The turning drum of a hub motor wheel joins tyre, gear and two end covers. Heights are from its middle plane, angles from one cover screw.

- Tyre: rubber, bore 107.6 mm, to be stretched on. Its beads end 22.5 mm from the middle plane at the bore and 23.5 mm at radius 62.8 mm. Six pockets a side, every 60° from 0°, reach radius 58.8 mm, 4 mm wide there with 45° flanks. They run from the beads' ends to 10.3 mm from the middle plane at the bore, and to 12 mm from it at radius 58.8 mm.
- Ring gear: steel, 102.09 mm outside and knurled, from +9.5 to +21.5 mm. It passes 24 N m.
- Covers: joint faces at ±26 mm, spigots 102.96 mm by 4 mm with an O-ring, six M4 screws each on a 112 mm circle from 0°, reaching 8 mm in.
- A rotor of 94 mm diameter spins inside from -25 to +5 mm.
- Standing load 2,940 N; up to 90 °C; splash water outside.
- 12,000 a year.

Die-cast A380 suits 12,000 a year and carries the motor's heat to the outside. Two slides form the tyre's channel: a 110 mm drum between 125 mm lips, 3.5 mm thick at the root and 2.5 mm at the tip.

Six lugs a side rise 5 mm above the drum, as high as the tyre's pockets are deep, so they key the rubber. The same metal holds the blind M4 holes, tapped 9.5 mm deep. They lie outside the spigot bore, so water in a thread can't get past the O-ring.

The fits are turned. The spigot bores are 103 mm. The gear's seat is 102 mm and ends at a shoulder 1.2 mm high. Warming by 70 K takes about 0.07 mm of the gear's 0.09 mm press, so its knurl has to carry the torque. Below the shoulder the cast bore opens at 1.9° from 99.6 mm and stays at least 2.9 mm clear of the rotor.

The part in FreeCAD (millimetres):

```python
"""Shell."""

import math

import FreeCAD as App
import Part
from FreeCAD import Vector

lead_in = 0.5  # chamfer on spigots, bores and seats
shell_w, lip_d, lip_t, lip_root_t = 52, 125, 2.5, 3.5
drum_d = 110
lug_r, lug_top_w, lug_l = 60, 4, 15  # screw lugs, which also key the tyre
screw_count, screw_circle = 6, 112
screw_d = 4
screw_tap_d, screw_tap_depth, screw_drill_depth = 3.3, 9.5, 12  # blind, and outside the O-rings
spigot_d = 103
spigot_l = 4
waist_d, core_draft = 99.6, 1.9  # the cast bore under the ring gear
planet_z = 15.5
ring_d = 102
ring_w = 12
shell_face_z = shell_w / 2
ring_z = planet_z - ring_w / 2
ORIGIN, X_AXIS, Z_AXIS = Vector(0, 0, 0), Vector(1, 0, 0), Vector(0, 0, 1)


def slope(angle):
    return math.tan(math.radians(angle))


def polygon_face(points):
    return Part.Face(Part.makePolygon(points + points[:1]))


def section(points):
    """A face in the XZ plane from (radius, z) points."""
    return polygon_face([Vector(r, 0, z) for r, z in points])


def make_shell_lug(grip=0):
    """One of the shell's screw lugs, on +x at the upper lip; grip shrinks it to its pocket in the tyre."""
    top_r, foot_r, end_z = lug_r - grip, drum_d / 2 - 2, shell_face_z - lug_l
    profile = section([(foot_r, end_z - 1), (top_r, end_z + 1), (top_r, shell_face_z - 1), (foot_r, shell_face_z - 1)])
    # a sector wide enough for the whole lug
    sector = profile.rotated(ORIGIN, Z_AXIS, -30).revolve(ORIGIN, Z_AXIS, 60)
    flare = lug_top_w / 2 + top_r - foot_r + 2
    wedge = polygon_face([Vector(foot_r - 2, -flare, 0), Vector(top_r + lug_top_w / 2, 0, 0), Vector(foot_r - 2, flare, 0)])
    return sector.common(wedge.extrude(Vector(0, 0, shell_face_z)))


def shell_outside(face_z=shell_face_z, lip_r=lip_d / 2):
    """The shell's section from the lower face round the tyre's channel to the upper face."""
    half = [(drum_d / 2, shell_face_z - lip_root_t - 1), (drum_d / 2 + 1, shell_face_z - lip_root_t), (lip_d / 2, shell_face_z - lip_t), (lip_r, face_z - lead_in), (lip_r - lead_in, face_z)]
    return [(r, -z) for r, z in reversed(half)] + half


spigot_r, ring_r, seat_z = spigot_d / 2, ring_d / 2, shell_face_z - spigot_l - 0.3
waist_low_r = waist_d / 2 + (ring_z + seat_z) * slope(core_draft)
lug = make_shell_lug()
shell = section(shell_outside() + [
    (spigot_r + lead_in, shell_face_z), (spigot_r, shell_face_z - 1), (spigot_r, seat_z + lead_in), (ring_r, seat_z - lead_in), (ring_r, ring_z), (waist_d / 2, ring_z),
    (waist_low_r, -seat_z), (spigot_r, -seat_z), (spigot_r, 1 - shell_face_z), (spigot_r + lead_in, -shell_face_z),
]).revolve(ORIGIN, Z_AXIS, 360)

lugs, threads, drills = [], [], []
for i in range(screw_count):
    angle = i * 360 / screw_count
    for part in (lug, lug.rotated(ORIGIN, X_AXIS, 180)):
        lugs.append(part.rotated(ORIGIN, Z_AXIS, angle))
    x = screw_circle / 2 * math.cos(math.radians(angle))
    y = screw_circle / 2 * math.sin(math.radians(angle))
    for side in (1, -1):
        mouth, inward = Vector(x, y, side * shell_face_z), Vector(0, 0, -side)
        threads.append(Part.makeCylinder(screw_d / 2, screw_tap_depth, mouth, inward))
        drills.append(Part.makeCylinder(screw_tap_d / 2, screw_drill_depth, mouth, inward))

shell = shell.fuse(lugs).removeSplitter()
shell = shell.cut(threads).cut(drills)

result = shell.removeSplitter()
Part.show(result)
```
